This piece joins a mower's blade bar to the gearbox shaft that points down through the deck. One per machine, 300 a year.

Measure from the shoulder on the shaft. Below it the shaft is 25 mm in diameter and 35 mm long, with a parallel key 8 × 7 × 32 mm and an M10 thread in its end. A 33 mm washer and a screw hold everything up against the shoulder. The blade bar is an 8 mm steel plate between 23.5 and 31.5 mm below the shoulder; its centre hole will be cut to suit you.

The shaft turns at 2,570 rpm and gives 36 N m at its peak. When the blade strikes a stump, reckon with five times that torque. The bar must run true. Wet grass packs around it.

A stump gives 5 × 36 = 180 N m, which is 14.4 kN at the shaft's surface. The key bears on about 3 × 24 mm of the hub, so the pressure is 200 N/mm². S355 stands that with room to spare; S235 would be close to yielding.

The outside is 50 mm, which leaves 9 mm of steel over the keyway and a long weld seam round the bar. The length is 36 mm, one more than the shaft, so that the washer clamps the hub and not the shaft's end.

It is turned and drilled from bar, leaving a little stock in the bore. Welding the bar on pulls the hub slightly out of round, so the bore is reamed and the keyway broached only afterwards. Small chamfers at both ends help it on to the shaft. The bore is masked when the blade is coated.

The part in OpenSCAD (millimetres):

```openscad
// Blade hub.

$fn = 96;

SHAFT_D = 25;
KEY_W = 8;
KEYWAY_TO = 15.8;
EDGE = 0.5;
SPROCKET_HUB_D = 50;
BLADE_HUB_L = 36;

eps = 0.01;

module keyway(z0, z1) {
    translate([0, -KEY_W / 2, z0 - eps])
        cube([KEYWAY_TO, KEY_W, z1 - z0 + 2 * eps]);
}

function barrel(d, length) = [
    [d / 2 - EDGE, 0],
    [d / 2, EDGE],
    [d / 2, length - EDGE],
    [d / 2 - EDGE, length]
];

outside = barrel(SPROCKET_HUB_D, BLADE_HUB_L);
length = BLADE_HUB_L;

r = SHAFT_D / 2;

difference() {
    rotate_extrude()
        polygon(concat(
            [[r, EDGE], [r + EDGE, 0]],
            outside,
            [[r + EDGE, length], [r, length - EDGE]]
        ));
    keyway(0, length);
}
```
